Inside a box on the wrist of a therapy glove, one air hose has to feed five finger tubes, all soft tube of 6 mm outside and 4 mm bore. From the middle of the part, with y across the hand, four tubes leave toward the fingers at y = 27, 9, -9 and -27 mm, and toward the forearm the hose joins at -27 and the thumb's tube at 27; all lie in one plane. The box leaves 78 mm across the hand and has round cradles of 10.7 mm diameter at y = ±18, and two plugs with spigots 7.54 mm across and 4.5 mm long close the part's ends. It sees vacuum and is proved to 1.5 bar, and 20,000 are made a year.

A straight pipe across the hand with six barbs reaches every tube without a bend. It is 10.7 mm across to lie in the cradles and 70 mm long, which leaves room for the plugs' flanges. The bore is 7.6 mm at its ends and wide enough that no finger is starved by its neighbour.

The wall of 1.55 mm sees 0.15 x 3.8 / 1.55 = 0.4 MPa at the proof pressure, next to nothing for ABS. Moulding sets it, not strength.

Each barb is 4.2 mm across with a 4.7 mm ridge, so a 4 mm tube stretches over it and stays on. Its passage is 2.4 mm.

With all axes in one plane, the mould parts through them, and four slides draw the core pins: two from the ends and one for each row of barbs. The main bore therefore has to be open at both ends. Its last 6.5 mm are parallel, as seats for the glued plugs.

The model, in OpenSCAD:

```openscad
// Distributor.

$fn = 96;

SPIGOT_L = 6.5;
BARB_D = 4.2;
BARB_RIDGE = 4.7;
BARB_L = 7;
BARB_BORE = 2.4;
BOX_L = 43;
OUTLETS = [27, 9, -9, -27]; // index, middle, ring, little
INLET_Y = 27;
PIPE_L = 70;
PIPE_D = 10.7;
PIPE_BORE = 7.6;

barb_end = PIPE_D / 2 + 0.5 + BARB_L;

// A round body about X through [x, radius].
module turned(corners) {
    rotate([0, 90, 0])
        rotate_extrude()
            polygon([for (c = corners) [c[1], c[0]]]);
}

// A hose barb that starts on the pipe's axis.
module barb() {
    turned([
        [0, 0],
        [0, BARB_D / 2],
        [barb_end - 3.5, BARB_D / 2],
        [barb_end - 3.5, BARB_RIDGE / 2],
        [barb_end, BARB_D / 2 - 0.1],
        [barb_end, 0]
    ]);
}

module distributor_barbs() {
    for (y = OUTLETS)
        translate([0, y, 0]) children();
    for (y = [-INLET_Y, INLET_Y])
        translate([0, y, 0]) rotate([0, 0, 180]) children();
}

// The pipe's bore, narrowest in the middle.
module distributor_core() {
    seat = PIPE_L / 2 - SPIGOT_L;
    rotate([0, 0, 90])
        turned([
            [-PIPE_L, 0],
            [-PIPE_L, PIPE_BORE / 2],
            [-seat, PIPE_BORE / 2],
            [0, PIPE_BORE / 2 - 0.3],
            [seat, PIPE_BORE / 2],
            [PIPE_L, PIPE_BORE / 2],
            [PIPE_L, 0]
        ]);
}

module barb_core(reach, length = 50) {
    turned([
        [0, 0],
        [0, BARB_BORE / 2 - 0.15],
        [reach, BARB_BORE / 2],
        [length, BARB_BORE / 2],
        [length, 0]
    ]);
}

difference() {
    union() {
        rotate([90, 0, 0])
            cylinder(d = PIPE_D, h = PIPE_L, center = true);
        distributor_barbs() barb();
    }
    distributor_core();
    distributor_barbs() barb_core(barb_end, BOX_L);
}
```
